This is a driven link of a small drawing linkage. A micro servo turns it at one end, and a forearm hangs from the other. Positions are from the servo's shaft.

- The servo's own plastic horn drives it from below: hub 7 mm across, blade 1.5 mm thick, tapering from 6.4 mm wide to a 4 mm round tip centred at 14 mm. Torque up to 0.18 N·m, both ways, with as little play as possible.
- An M2 screw from above, into the shaft, holds link and horn down.
- Elbow axis at 30 mm: a flanged ball bearing, 7 mm outside and 3 mm wide, flange 8.1 × 0.8 mm. It goes in from above and carries the forearm's weight on its flange.
- The forearm turns close under the link, on a spacer that touches only the bearing's inner ring.
- Quantity: 1,000 a year, without moulds.

Torque passes through the horn's shape, not through friction. The link has a pocket in its underside, 1.5 mm deep and 0.05 mm larger all round than hub and blade, with a chamfered rim so that it drops on easily. The M2 screw only holds it down.

The pocket and the bearing set the thickness. In 4 mm of 6061 plate, 2.5 mm remains above the horn, and the 3 mm bearing sits wholly inside. Its flange lies flush in an 8.2 mm recess, 0.8 mm deep. The seat below is reamed for a press fit and ends in a 0.5 mm lip of 6.8 mm bore.

The elbow end is 10.6 mm across, which leaves 1.8 mm of wall around the seat. The outline and a 5 mm hole at 21 mm are laser-cut. Pocket and recess are milled.

CAD program (FreeCAD, mm):

```python
"""Far arm."""

import math

import FreeCAD as App
import Part
from FreeCAD import Vector

M2_CLEAR = 2.2
BEARING_D = 7
BEARING_W = 3
FLANGE_D = 8.1
FLANGE_T = 0.8
SEAT_D, SEAT_PILOT, LEAD_IN = BEARING_D - 0.012, BEARING_D - 0.2, 0.3  # N7: the outer ring is pressed in up to its flange
HORN_L = 14
HORN_HUB_D = 7
HORN_ROOT_W = 6.4
HORN_TIP_D = 4
HORN_T = 1.5
ARM_L, ARM_T, ARM_HOLE_X, ARM_HOLE_D, END_R = 30, 4, 21, 5, 5.3
POCKET_PLAY = 0.05  # each arm is keyed by its horn, which lies in a pocket underneath
FLANGE_RECESS, ELBOW_SEAT_L = FLANGE_D + 0.1, BEARING_W + 0.5


def rounded(*corners):
    """A plate through corners (x, y), or (x, y, radius) where they are rounded."""
    points = [Vector(corner[0], corner[1], 0) for corner in corners]
    plate = Part.Face(Part.makePolygon(points + points[:1])).extrude(Vector(0, 0, ARM_T))
    for x, y, radius in (corner for corner in corners if len(corner) == 3):
        edges = [e for e in plate.Edges if math.hypot(e.CenterOfMass.x - x, e.CenterOfMass.y - y) < 0.001]
        plate = plate.makeFillet(radius, edges)
    return plate


def upper_arm():
    """From the shoulder along x; the broad flank faces outward."""
    plate = rounded((ARM_L, -END_R), (-6.5, -4.3, 4), (-6.5, 3, 3), (2.5, 11.3, 4), (ARM_L + 1.2, END_R - 0.14))
    end = Part.makeCylinder(END_R, ARM_T, Vector(ARM_L, 0, 0))
    hole = Part.makeCylinder(ARM_HOLE_D / 2, ARM_T, Vector(ARM_HOLE_X, 0, 0))
    return plate.fuse(end).removeSplitter().cut(hole)


def horn(play=0):
    """Hub and blade, from the servo's shaft along x."""
    root, tip = HORN_ROOT_W / 2 + play, HORN_TIP_D / 2 + play
    taper = math.asin((root - tip) / HORN_L)
    x, y = math.sin(taper), math.cos(taper)
    flanks = [
        Vector(HORN_L + tip * x, tip * y, 0),
        Vector(root * x, root * y, 0),
        Vector(root * x, -root * y, 0),
        Vector(HORN_L + tip * x, -tip * y, 0),
    ]
    arc = Part.Arc(flanks[-1], Vector(HORN_L + tip, 0, 0), flanks[0]).toShape()
    blade = Part.Face(Part.Wire(Part.makePolygon(flanks).Edges + [arc])).extrude(Vector(0, 0, HORN_T))
    hub = Part.makeCylinder(HORN_HUB_D / 2 + play, HORN_T)
    return hub.fuse(blade).removeSplitter()


def make_far_arm():
    arm = upper_arm().cut(horn(POCKET_PLAY))
    underside = min(arm.Faces, key=lambda f: f.CenterOfMass.z)
    pocket_rim = sorted(underside.Wires, key=lambda w: w.Length)[-2]  # the longest is the arm's outline
    arm = arm.makeChamfer(LEAD_IN, pocket_rim.Edges)

    seat_top = ARM_T - FLANGE_T  # the bearing's flange lies flush
    for tool in (
        Part.makeCylinder(M2_CLEAR / 2, ARM_T),
        Part.makeCylinder(SEAT_PILOT / 2, ARM_T, Vector(ARM_L, 0, 0)),
        Part.makeCylinder(FLANGE_RECESS / 2, FLANGE_T, Vector(ARM_L, 0, seat_top)),
        Part.makeCylinder(SEAT_D / 2, ELBOW_SEAT_L - FLANGE_T, Vector(ARM_L, 0, ARM_T - ELBOW_SEAT_L)),
        Part.makeCone(SEAT_D / 2, SEAT_D / 2 + LEAD_IN, LEAD_IN, Vector(ARM_L, 0, seat_top - LEAD_IN)),
    ):
        arm = arm.cut(tool)
    return arm.removeSplitter()


result = make_far_arm()
Part.show(result)
```
